A small powered chair lifter stands on a 12 mm wooden board. On its left side, one member must tie the frame's post and leg to the drive wheel's clamp and to a castor.

Datum: the member's outer lower corner at the board's rear end. Forward is −x, inward +y, up +z.

- It lies along the 310 mm board, whose front part ends flush with y = 0.
- M8 castor bolts come up at x −32 and −92, y 26.
- M8 wheel clamp bolts come up at x −253 and −285, each at y 15 and 37.
- The leg's foot takes M6 screws along y at x −27, z 27 and x −39, z 40.
- The post's foot takes M6 screws along y at x −189, z 18 and 39. Both feet stand inboard of their screws' heads.
- The post presses down with up to 570 N and tips forward with 47 N m. The wheel pushes up 80 mm further forward.
- Indoor use, wiped with disinfectant; 12 a year.

The bolts come from two directions, up through the board and sideways into the feet, so an angle section serves both. One flange lies on the board and the other stands up on the outer side, with post and leg inside it.

I saw it from 50 x 50 x 4 mm 6063-T6 angle, the full 310 mm of the board, and drill it. Twelve a year don't pay for anything more. The aluminium stays bare, so the disinfectant is to be tried on a sample.

The post's 570 N, 80 mm behind the wheel, bends the rail by 46 N m. The weakest section is at the post's two screw holes, where about 1.9 cm³ is left. That gives some 24 MPa, far below what the alloy bears.

The lying flange has six 9 mm holes for the M8 bolts, and the standing flange four of 6.6 mm for the M6 screws. This clearance lets the frame be squared up before it is tightened.

The part in CadQuery (millimetres):

```python
"""Left rail."""

import cadquery as cq

CLEAR = {3: 3.4, 4: 4.5, 5: 5.5, 6: 6.6, 8: 9}  # ISO 273 medium
CASTOR_H = 108
CASTOR_PATTERN = (60, 80)
CASTOR_X, CASTOR_Y = 62, 128
BOARD_T = 12
TONGUE_W = 228
BOARD_L = 310
DECK = CASTOR_H + BOARD_T
RAIL, RAIL_T = 50, 4
RAIL_Y, FOOT_Z = TONGUE_W / 2, DECK + RAIL_T
ANGLE = 40
POST_X = 209
LEG_FOOT_SCREWS = [(27, 147), (39, 160)]  # x, z
WHEEL_X = 269
CLAMP_Y = 88
CLAMP_PATTERN = (32, 22)
ACT_X = POST_X - ANGLE / 2


def grid(pattern, x=0, y=0):
    return [(x + i * pattern[0] / 2, y + k * pattern[1] / 2) for i in (-1, 1) for k in (-1, 1)]


CASTOR_BOLTS = grid(CASTOR_PATTERN, CASTOR_X, -CASTOR_Y)
CLAMP_BOLTS = grid(CLAMP_PATTERN, WHEEL_X, -CLAMP_Y)
POST_FOOT_SCREWS = [(ACT_X, FOOT_Z + 14), (ACT_X, FOOT_Z + 35)]

side_holes = (
    cq.Workplane("XZ")
    .pushPoints([(x, z - DECK) for x, z in LEG_FOOT_SCREWS + POST_FOOT_SCREWS])
    .circle(CLEAR[6] / 2)
    .extrude(-(RAIL_T + 2))
)
deck_holes = (
    cq.Workplane("XY")
    .pushPoints([(x, y + RAIL_Y) for x, y in CASTOR_BOLTS + CLAMP_BOLTS if -RAIL_Y < y < 0])
    .circle(CLEAR[8] / 2)
    .extrude(RAIL_T + 2)
)

member = (
    cq.Workplane("YZ")
    .polyline([(0, 0), (RAIL, 0), (RAIL, RAIL_T), (RAIL_T, RAIL_T), (RAIL_T, RAIL), (0, RAIL)])
    .close()
    .extrude(BOARD_L)
    .cut(side_holes)
    .cut(deck_holes)
)

result = member.mirror("YZ")
```
